The lid closes the clean-air side of a robot vacuum's dust bin, above the filter. Measure y rearward from the axle, z from the ground.

The opening is 136 mm wide and runs from the hinge back to y 108. A ledge round it at z 63.8 takes a foam seal, 3.2 mm wide and 2 mm thick, glued to the lid. The bin's top is at z 67.3. Hinge holes for 2 mm pins are in both side walls at y 40.7, z 65.1. Ahead of them the bin's front wall, y 36 to 38, stops at z 58. The filter, 110 × 48 mm, is centred at y 76 with its top at z 58.3, and must not lift.

At the rear is a pocket 23 mm wide, y 110 to 116.3, down to z 51.8. Two lips at y 116.3, 7.2 to 11.3 mm each side of the middle, have undersides at z 65.15. A thumb fits between them. Suction reaches 2,800 Pa. The lid must fold back past 180°. Build rate: 200,000 a year.

Suction pulls the lid onto its seal with 2,800 Pa × 0.135 × 0.067 m = 25 N, so the catch only has to beat the foam. The plate is 2.2 mm of ABS. Spanning 67 mm, it sees about 2 MPa.

Its underside lies at z 65.1, which squeezes the foam from 2 to 1.3 mm. Two ribs, 80 mm long, reach down to 0.2 mm above the filter's frame and keep it seated.

The front edge is a round bead on the hinge axis, so the lid can fold right over. Holes of 1.94 mm at both ends grip the pins.

The catch is moulded on as a U spring, 22 mm wide with legs 1.1 mm thick and about 11.5 mm long. Two barbs snap 0.7 mm under the lips. If one leg did all the bending, its strain would be 1.5 × 1.1 × 0.7 / 11.5² = 0.9 %, which ABS stands repeatedly. A thumb between the barbs pulls them free.

CAD program (FreeCAD, mm):

```python
"""Bin lid. Here y runs forward from the axle, so the brief's y values are negative; z = 0 is the ground."""

import math
import FreeCAD as App
import Part
from FreeCAD import Vector

WALL = 2
DRAFT = 1
TALL_DRAFT = 0.6
SIDES = (1, -1)  # front, rear
BIN_HALF = 70
Z_BIN = 67.3
DUST_BACK = -108
FILTER = (110, 48, 8)
FILTER_Y = -76
Z_MESH = 50
MESH = 0.3
LID_AXIS, LID_BEAD, LID_PIN_X, LID_PIN_HOLE = (-40.7, 65.1), 2.2, 59.7, 1.94
CATCH_HALF = 11
CATCH_T = 1.1
CATCH_Y = -110.6
Z_CATCH = 53.6
CATCH_LIP_Y = -116.3
CATCH_BARB = 0.7
THUMB_HALF = 7.2


def lean(height, angle=TALL_DRAFT):
    return height * math.tan(math.radians(angle))


def pair(*solids):
    return [*solids, *(s.mirror(Vector(0, 0, 0), Vector(1, 0, 0)) for s in solids)]


def prism_x(points, x0, x1):
    """A side view of (y, z), extruded across the robot."""
    corners = [Vector(x0, y, z) for y, z in points]
    return Part.Face(Part.makePolygon(corners + corners[:1])).extrude(Vector(x1 - x0, 0, 0))


def block(x0, x1, y0, y1, z0, z1, angle=DRAFT):
    """A wall or rib, full size at z0, with its sides leaning in towards z1."""
    def outline(z, inset):
        a, b, c, d = x0 + inset, x1 - inset, y0 + inset, y1 - inset
        return Part.makePolygon([Vector(a, c, z), Vector(b, c, z), Vector(b, d, z), Vector(a, d, z), Vector(a, c, z)])

    return Part.makeLoft([outline(z0, 0), outline(z1, lean(abs(z1 - z0), angle))], True, True)


CATCH_ROOT_Y = CATCH_Y - 2 * CATCH_T - 0.4


def lid_catch():
    """A U spring on the lid's rear edge, with a barb on each side of the thumb's place."""
    z, t, front, root = LID_AXIS[1], CATCH_T, CATCH_Y, CATCH_ROOT_Y
    back = CATCH_LIP_Y + 0.3
    spring = [(DUST_BACK + 1, z), (front, z), (front - 0.3, Z_CATCH - 0.5), (front - 0.9, Z_CATCH - t), (root - t + 0.7, Z_CATCH - t), (root - t + 0.1, Z_CATCH - 0.5), (back, z), (back + 0.05, Z_BIN),
              (back + t - 0.05, Z_BIN), (back + t, z), (root, Z_CATCH), (front - 0.3 - t, Z_CATCH), (front - t + 0.05, Z_BIN), (DUST_BACK + 1, Z_BIN)]
    barb = [(back + 0.5, z), (CATCH_LIP_Y - CATCH_BARB, z), (CATCH_LIP_Y - CATCH_BARB, z - 0.2), (back + 0.5, z - 2)]
    catch = prism_x(spring, -CATCH_HALF, CATCH_HALF).multiFuse(pair(prism_x(barb, THUMB_HALF + 0.4, CATCH_HALF)))
    envelope = block(-CATCH_HALF, CATCH_HALF, -120, -100, z, Z_CATCH - WALL, TALL_DRAFT).fuse(
        Part.makeBox(2 * CATCH_HALF, 20, Z_BIN - z, Vector(-CATCH_HALF, -120, z)))
    return catch.common(envelope).removeSplitter()


(y, z), half = LID_AXIS, BIN_HALF - WALL - 0.4

# side view of the plate, with the round bead along its front edge
r = LID_BEAD - 0.01
rear, top = DUST_BACK + 0.4, z + LID_BEAD
bead_start, bead_end = Vector(-half, y - r, z), Vector(-half, y, z + r)
bead_middle = Vector(-half, y + r * math.sqrt(0.5), z - r * math.sqrt(0.5))
profile = Part.Wire([
    Part.LineSegment(Vector(-half, rear, z), bead_start).toShape(),
    Part.Arc(bead_start, bead_middle, bead_end).toShape(),
    Part.LineSegment(bead_end, Vector(-half, y, top)).toShape(),
    Part.LineSegment(Vector(-half, y, top), Vector(-half, rear, top)).toShape(),
    Part.LineSegment(Vector(-half, rear, top), Vector(-half, rear, z)).toShape(),
])
plate = Part.Face(profile).extrude(Vector(2 * half, 0, 0))

edges = [FILTER_Y + side * (FILTER[1] / 2 - 0.6) for side in SIDES]
ribs = [block(-40, 40, edge - 0.7, edge + 0.7, z, Z_MESH + MESH + FILTER[2] + 0.2) for edge in edges]  # these ribs hold the filter down
lid = plate.multiFuse([lid_catch(), *ribs])

for pin_hole in pair(Part.makeCylinder(LID_PIN_HOLE / 2, half - LID_PIN_X, Vector(LID_PIN_X, y, z), Vector(1, 0, 0))):
    lid = lid.cut(pin_hole)

result = lid.removeSplitter()
Part.show(result)
```
